Design the cover for an open electronics box on a ride arm. It keeps dust and fingers off the board, and a technician takes it off to reach the plugs.

Measure from the middle of the box's underside. The box is 100 mm deep and 300 wide outside, and its walls end at 80 mm height. The rear wall has two M4 nuts at 69.75 mm height, 100 mm to each side. Along the front wall runs a row of cable glands, whose hexagons reach up to 61 mm. Cast cheeks stand 160 mm to each side of the middle.

The box turns with the arm, so the cover must not rattle loose. The hall is dry and no water seal is asked for. We need 12 a year.

I fold the lid as a shallow tray from 1.9 mm mild steel, laser-cut, and turn it over the box. Overlapping walls keep dust out at the sides without a gasket. The top doesn't do so yet: as drawn, the folds leave a 6.75 mm square notch open at each corner, which reaches 2.65 mm inside the box's walls, and dust falls through. Weld the four notches shut and grind them flush, inside and out, before painting.

Inside it measures 100.6 × 300.6 mm, which leaves 0.3 mm all round for bending errors and paint. Outside it is 304.4 mm wide and clears each cheek by nearly 8 mm.

The walls are 22 mm high. With the top at 84.75 mm, the box's rim ends just where the lid's bends begin, so it doesn't jam in the curve. The lower edge then hangs at 62.75 mm, above the glands.

Two 4.5 mm holes in the rear wall, 15 mm from the top, meet the nuts. Both screws are on the open side, so one short key takes the lid off. A drop of medium thread locker on each keeps it from shaking loose.

The model, in CadQuery:

```python
"""Resolver lid, drawn upside down: z = 0 is its top, 84.75 mm above the box's underside, and +x is the rear."""

import cadquery as cq

CLEAR = {3: 3.4, 4: 4.5, 5: 5.5, 6: 6.6, 8: 9, 10: 11, 12: 13.5, 16: 17.5, 20: 22, 24: 26}  # ISO 273, medium
RDC_BOX = (100, 300, 80)
RDC_T = 1.9
LID_H = 22
LID_SCREW_Y = 100


def folded(plane, half, length, h, t, notch, seam):
    """The floor with two opposite walls, which widen above the bends."""
    r = 2.5 * t
    channel = (
        cq.Workplane(plane)
        .moveTo(-half, h)
        .lineTo(-half, r)
        .tangentArcPoint((r - half, 0), relative=False)
        .lineTo(half - r, 0)
        .tangentArcPoint((half, r), relative=False)
        .lineTo(half, h)
        .lineTo(half - t, h)
        .lineTo(half - t, r)
        .tangentArcPoint((half - r, t), relative=False)
        .lineTo(r - half, t)
        .tangentArcPoint((t - half, r), relative=False)
        .lineTo(t - half, h)
        .close()
        .extrude(length - r - notch, both=True)
    )
    z = (r + notch + h) / 2
    walls = (
        cq.Workplane(plane)
        .pushPoints([(-half + t / 2, z), (half - t / 2, z)])
        .rect(t, h - r - notch)
        .extrude(length - t - seam, both=True)
    )
    return channel.union(walls)


def tray(size, t, notch=2, seam=0.3):
    """A floor on z = 0 with four walls folded up on a radius of 1.5 thicknesses; above the bends they close at the corners."""
    w, d, h = size
    sides = folded("XZ", w / 2, d / 2, h, t, notch, seam)
    ends = folded("YZ", d / 2, w / 2, h, t, notch, seam)
    return sides.union(ends)


LID_SCREWS = [(-LID_SCREW_Y, 0), (LID_SCREW_Y, 0)]
LID_SCREW_Z = 15
LID = (RDC_BOX[0] + 2 * RDC_T + 0.6, RDC_BOX[1] + 2 * RDC_T + 0.6, LID_H)

screw_holes = (
    cq.Workplane("YZ", origin=(LID[0] / 2, 0, LID_SCREW_Z))
    .pushPoints(LID_SCREWS)
    .circle(CLEAR[4] / 2)
    .extrude(-RDC_T)
)
lid = tray(LID, RDC_T).cut(screw_holes)

result = lid
```
